This part hinges one leg tube under a dog grooming table. The datum is the underside of the board, which is 18 mm MDF with a mat glued on top, so nothing may come through.

The pivot axis lies 45 mm below it and runs across the table. The leg is a 30 mm round tube on a 6 mm pin, with a 22 mm nylon washer on each side that holds it 4 mm off its neighbour. A spring presses the stack together with 740 N. The tube ends 12 mm above the pivot and swings 88 degrees toward the table's middle. Folded, the brace beside it reaches to 21 mm from the pivot axis on that side, 33 mm below the board.

With all the weight over one foot, the leg pushes up with 1,500 N, or pulls down with 500 N at the other side. The place is damp. Quantity: 40,000 a year.

A tube held from both sides by a pin calls for a channel with two ears. I press it from 2 mm DC01 steel in a progressive die and zinc plate it against the damp. The ears stand 38 mm apart, which is the tube plus two 4 mm washers.

At 1,500 N the pin bears on two ears with 1,500 / (2 x 2 x 6) = 63 MPa, so 2 mm is ample. The eye's radius is 12.5 mm, enough to back the whole 22 mm washer.

Each ear is 56 mm wide at the board, to stand firm along the table, and tapers to the eye. At 33 mm down its edge is about 18 mm from the pivot axis, so it clears the folded brace by 3 mm. Straight sides would hit it.

The upward load presses the back against the board. Four screws, in 5.5 mm holes on 44 x 14 mm, share the 500 N downward.

CAD program (CadQuery, mm):

```python
"""Leg bracket."""

from math import asin, atan2, cos, hypot, sin
import cadquery as cq

HEIGHT = 760
BOARD_T, MAT_T = 18, 2
UNDER_Z = HEIGHT - MAT_T - BOARD_T
PIVOT_Z = (695, 715)
UPRIGHT_D = 30
PIN_HOLE = 6.2
WASHER_T = 4
BRACKET_T = 2
BRACKET_R = 2
EAR_R = 12.5
EAR_GAP = UPRIGHT_D + 2 * WASHER_T
CHANNEL_L, LEG_HOLES = 56, (44, 14)  # the leg bracket's back
SCREW_HOLE = 5.5
LEFT = 0


def ear(root, drop, straight=BRACKET_T + BRACKET_R + 1):
    """A bracket's ear, hanging from the board to its rounded eye."""
    lean = atan2(drop - straight, root / 2) + asin(EAR_R / hypot(drop - straight, root / 2))
    x, z = EAR_R * sin(lean), -drop - EAR_R * cos(lean)
    return (
        cq.Workplane("XZ")
        .moveTo(-x, z)
        .lineTo(-root / 2, -straight)
        .lineTo(-root / 2, 0)
        .lineTo(root / 2, 0)
        .lineTo(root / 2, -straight)
        .lineTo(x, z)
        .threePointArc((0, -drop - EAR_R), (-x, z))
        .close()
        .moveTo(0, -drop)
        .circle(PIN_HOLE / 2)
    )


leg = LEFT

channel = (
    cq.Workplane("XY", origin=(0, 0, -UNDER_Z))
    .box(CHANNEL_L, EAR_GAP, UNDER_Z - BRACKET_T, centered=(True, True, False))
    .edges("|X and >Z")
    .fillet(BRACKET_R)
)

bracket = (
    ear(CHANNEL_L, UNDER_Z - PIVOT_Z[leg])
    .extrude(EAR_GAP / 2 + BRACKET_T, both=True)
    .edges("|X and >Z")
    .fillet(BRACKET_R + BRACKET_T)
    .cut(channel)
    .faces(">Z")
    .workplane(origin=(0, 0, 0))
    .rarray(*LEG_HOLES, 2, 2)
    .hole(SCREW_HOLE, BRACKET_T)
)

result = bracket
```
